This shaft drives the rear wheels of a small toy car. Datum: its own middle.

It runs in plastic bearings of 2.2 mm bore, the outermost between 39.2 and 40.7 mm out on each side. A plastic gear with a 2.04 mm bore sits between 1.2 mm left and 5.8 mm right of the middle, and must turn with the shaft at 7.6 mN m. The factory holds the gear in place and slides the shaft in from the right, through bearings and gear, which must not be scraped on the way.

The wheels' mid-planes are 56.5 mm out. Each has a blind bore ending 61.9 mm out, 2.05 mm wide, with three crush ribs in its last 2.8 mm that leave a 1.82 mm circle. A child pushes the wheels on by hand. Each may carry 5.3 N when someone leans on the car. It is used outdoors. Volume: 100,000 a year.

At the outer bearing the moment is 5.3 N × 16.5 mm = 87 N mm. On 2 mm wire that gives 111 MPa, which C45 takes easily, and 2 mm leaves 0.2 mm of play in the bearings.

Three places must grip, yet the shaft has to pass through the gear first. So each end is reduced and then knurled to only 1.9 mm over the crests, for 4 mm. It slides through the 2.04 mm gear bore untouched, and still crushes the wheels' ribs by 0.08 mm on the diameter.

The gear's grip is a raised knurl, 2.1 mm over its crests and 6 mm long, centred 2.3 mm right of the middle. It clears the 2.2 mm bearings and bites only in the gear, over the last 6 mm of the stroke.

The overall length is 123.8 mm, to the bottoms of both wheel bores. The ends are chamfered, and nickel keeps off rust.

CAD program (CadQuery, mm):

```python
"""Rear axle."""

import cadquery as cq

LEAD_IN = 0.3
SLEEVE_END = 15.4
WHEEL_BORE_END = 5.4
AXLE_D, END_PLAY = 2, 0.4
WHEEL_KNURL_D, WHEEL_KNURL_L = 1.9, 4
GEAR_KNURL_D = 2.1
GEAR_KNURL_L = 6
REAR_TIP = 40.7
GEAR_X = 5.8
GEAR_SEAT_L = 7
REAR_WHEEL_X = REAR_TIP + END_PLAY + SLEEVE_END
REAR_AXLE_L = 2 * (REAR_WHEEL_X + WHEEL_BORE_END)
GEAR_SEAT_X = GEAR_X - GEAR_SEAT_L / 2


def across(width, centre=0):
    return centre - width / 2, centre + width / 2


def axle_profile(length, gear_at=None):
    """(r, z) along an axle: a reduced knurl at each end, and a raised one about gear_at."""
    end, wire, knurl = length / 2, AXLE_D / 2, WHEEL_KNURL_D / 2
    tip = [(wire, end - WHEEL_KNURL_L - LEAD_IN), (knurl, end - WHEEL_KNURL_L), (knurl, end - LEAD_IN), (knurl - LEAD_IN, end), (0, end)]
    seat = []
    if gear_at is not None:
        start, stop = across(GEAR_KNURL_L, gear_at)
        seat = [(wire, start - LEAD_IN), (GEAR_KNURL_D / 2, start), (GEAR_KNURL_D / 2, stop), (wire, stop + LEAD_IN)]
    return [*((r, -z) for r, z in tip[::-1]), *seat, *tip]


profile = axle_profile(REAR_AXLE_L, GEAR_SEAT_X)

result = cq.Workplane("XZ").polyline(profile).close().revolve(360, (0, 0), (0, 1))
```
